- Holds the port lift pod, drive pod and lamp on the flank of an underwater vehicle, and leads their wires into the hull.
- Datum: hull axis at mid-length; x aft, y outboard, z up, in mm. The hull is PVC-U, 108 across.
- Lift pod: aluminium, 36 across, closed end at (0, 77, -47), leaning 12° outboard as it rises.
- Drive pod: 36 across, closed end at (33, 91, 0), pointing aft.
- A hollow stem, 10.9 across, runs from each pod along y into the hull, at x 0 and x 77, z 0. Its weld bead is 14 across.
- Lamp: faces forward on y 75, z 0. Its head, 32 across, seats at x -143; behind it a sealed spigot for a 25 bore, 10.5 long, then M20 x 1.5 to 20 deep.
- Lamp wires: tube 10.9 across at x -117.5, ending at y 63.3.
- 36 N of thrust per pod; sea water at 3 MPa; lamp space dry.
- 100 a year.

The hull is PVC-U, so the wing is too: solvent cement then joins them over the whole root. It is milled from plate.

Thrust asks little, since 36 N at 37 mm from the hull is 1.3 N m. The stems set the thickness: 16 mm leaves 2.5 mm above and below their 11 mm holes. Hollow seats of 36 mm take the pods, with a 14.5 mm recess for each weld bead, which leaves a skin of 0.75 mm there.

Forward, the round edge swells from 16 to 32 mm to house the lamp. The wall round its 25 mm seat is 3.5 mm, and at 3 MPa its bore sees about 15 MPa, well within PVC-U. A 6 mm hole joins the lamp's space to the wire tube.

The root blends into the hull at a radius of 6 mm and ends in a 1 mm step, because a feather edge would chip in milling and handling.

The part in build123d (millimetres):

```python
"""Port wing.

Here y points to starboard, so the wing lies at negative y: the brief's y, which points outboard, changes sign.
"""

import math
from build123d import *

LEAD = 0.5  # lead-in chamfer
PORT, STARBOARD = -1, 1
SIDES = (PORT, STARBOARD)
HULL_D = 108
HULL_HALF = 166
LINER_BORE = 96.5
NUT_SEAT = 48.3
WAY_D = 11
BEAD_ROOM = (14.5, 3)
LAMP_SPIGOT_L = 15
WING_NOSE, WING_TAIL, WING_T, WING_TIP, WING_ROOT_R = -143, 92, 16, 84, 6
WING_LIP = 1  # the root's blend ends in this step, not in a feather edge
LAMP_Y, LAMP_D, BLEND_FROM, BLEND_TO = 75, 32, -123, -95
LAMP_SEAT_D, LAMP_SEAT_L, LAMP_THREAD, LAMP_PITCH, LAMP_THREAD_TO, LAMP_ROOM_TO = 25, 11, 20, 1.5, 22.5, 30
LAMP_WAY_D, LAMP_WAY_X = 6, -117.5
LIFT_Y, LIFT_DROP, LIFT_CANT = 77, 47, 12
DRIVE_X, DRIVE_Y = 33, 91
POD_D, POD_L = 36, 69
WAY_Z = 44
LIFT_STEM_Y = LIFT_Y + LIFT_DROP * math.tan(math.radians(LIFT_CANT))  # where the stem's axis meets the pod's
ON_BASE = (Align.CENTER, Align.CENTER, Align.MIN)
UNDER_TOP = (Align.CENTER, Align.CENTER, Align.MAX)


def at(origin, z, x=None):
    """A place whose z points along z."""
    return Plane(origin, x_dir=x, z_dir=z).location


def minor(d, pitch):
    """Bore for a female thread."""
    return d - pitch


def rod(d, z0, z1, mode=Mode.ADD):
    with Locations((0, 0, z0)):
        Cylinder(d / 2, z1 - z0, align=ON_BASE, mode=mode)


def bore(d, z0, z1):
    rod(d, z0, z1, Mode.SUBTRACT)


def lift_place(side):
    cant = math.radians(LIFT_CANT)
    return at((0, side * LIFT_Y, -LIFT_DROP), (0, side * math.sin(cant), math.cos(cant)), (0, -side * math.cos(cant), math.sin(cant)))


def drive_place(side):
    return at((DRIVE_X, side * DRIVE_Y, 0), (1, 0, 0), (0, -side, 0))


def lamp_place(side):
    return at((WING_NOSE, side * LAMP_Y, 0), (-1, 0, 0), (0, 0, side))


def way_place(x, side, y):
    """On a wire way through a wing, z outward."""
    return at((x, side * y, 0), (0, side, 0), (0, 0, 1))


STEM_XS = (0, DRIVE_X + WAY_Z)


def wing_edge(x):
    """Centre (y) and radius of the wing's round edge, which swells into the lamp housing."""
    t = min(max((x - BLEND_FROM) / (BLEND_TO - BLEND_FROM), 0), 1)
    ease = t * t * (3 - 2 * t)
    return LAMP_Y + (WING_TIP - WING_T / 2 - LAMP_Y) * ease, (LAMP_D + (WING_T - LAMP_D) * ease) / 2


def wing_root(x):
    """Centre (y, z) of the blend from the wing's top into the hull, and the lip where it ends."""
    reach, z = HULL_D / 2 + WING_LIP + WING_ROOT_R, wing_edge(x)[1] + WING_ROOT_R
    centre = Vector(math.sqrt(reach**2 - z**2), z)
    return centre, centre * (1 - WING_ROOT_R / reach)


def wing_section(x):
    (y, r), (centre, lip) = wing_edge(x), wing_root(x)
    with BuildSketch(Plane.YZ.offset(x)) as section:
        with BuildLine():
            for up in SIDES:
                Line((y, up * r), (centre.X, up * r))
                TangentArc((centre.X, up * r), (lip.X, up * lip.Y), tangent=(-1, 0))
            Polyline(lip, (LINER_BORE / 2, lip.Y), (LINER_BORE / 2, -lip.Y), (lip.X, -lip.Y))
            ThreePointArc((y, -r), (y + r, 0), (y, r))
        make_face()
    return section.sketch


def make_starboard_wing():
    with BuildPart() as wing:
        extrude(wing_section(WING_NOSE), BLEND_FROM - WING_NOSE, dir=(1, 0, 0))
        loft([wing_section(BLEND_FROM + (BLEND_TO - BLEND_FROM) * k / 10) for k in range(11)])
        extrude(wing_section(BLEND_TO), WING_TAIL - BLEND_TO, dir=(1, 0, 0))
        with Locations(at((0, 0, 0), (1, 0, 0), (0, 0, 1))):
            bore(HULL_D, -HULL_HALF, HULL_HALF)
        with Locations(lift_place(STARBOARD) * Rot(0, 0, 180)):
            bore(POD_D, 0, POD_L)
        with Locations(drive_place(STARBOARD) * Rot(0, 0, 180)):
            bore(POD_D, -DRIVE_X, POD_L)
        with Locations(lamp_place(STARBOARD)):
            bore(LAMP_SEAT_D, -LAMP_SEAT_L, 0)
            bore(LAMP_THREAD, -LAMP_THREAD_TO, 0)
            bore(minor(LAMP_THREAD, LAMP_PITCH), -LAMP_ROOM_TO, 0)
            Cone(LAMP_SEAT_D / 2, LAMP_SEAT_D / 2 + LEAD, LEAD, align=UNDER_TOP, mode=Mode.SUBTRACT)
        with Locations(way_place(LAMP_WAY_X, STARBOARD, 0)):
            bore(LAMP_WAY_D, 0, LAMP_Y)
            bore(WAY_D, 0, NUT_SEAT + LAMP_SPIGOT_L)
        for x, y in zip(STEM_XS, (LIFT_STEM_Y, DRIVE_Y)):
            with Locations(way_place(x, STARBOARD, 0)):
                bore(WAY_D, 0, y)
                bore(BEAD_ROOM[0], y - POD_D / 2 - BEAD_ROOM[1], y)
    return wing.part


starboard = make_starboard_wing()
with BuildPart() as wing:
    mirror(starboard, Plane.XZ)

result = wing.part
```
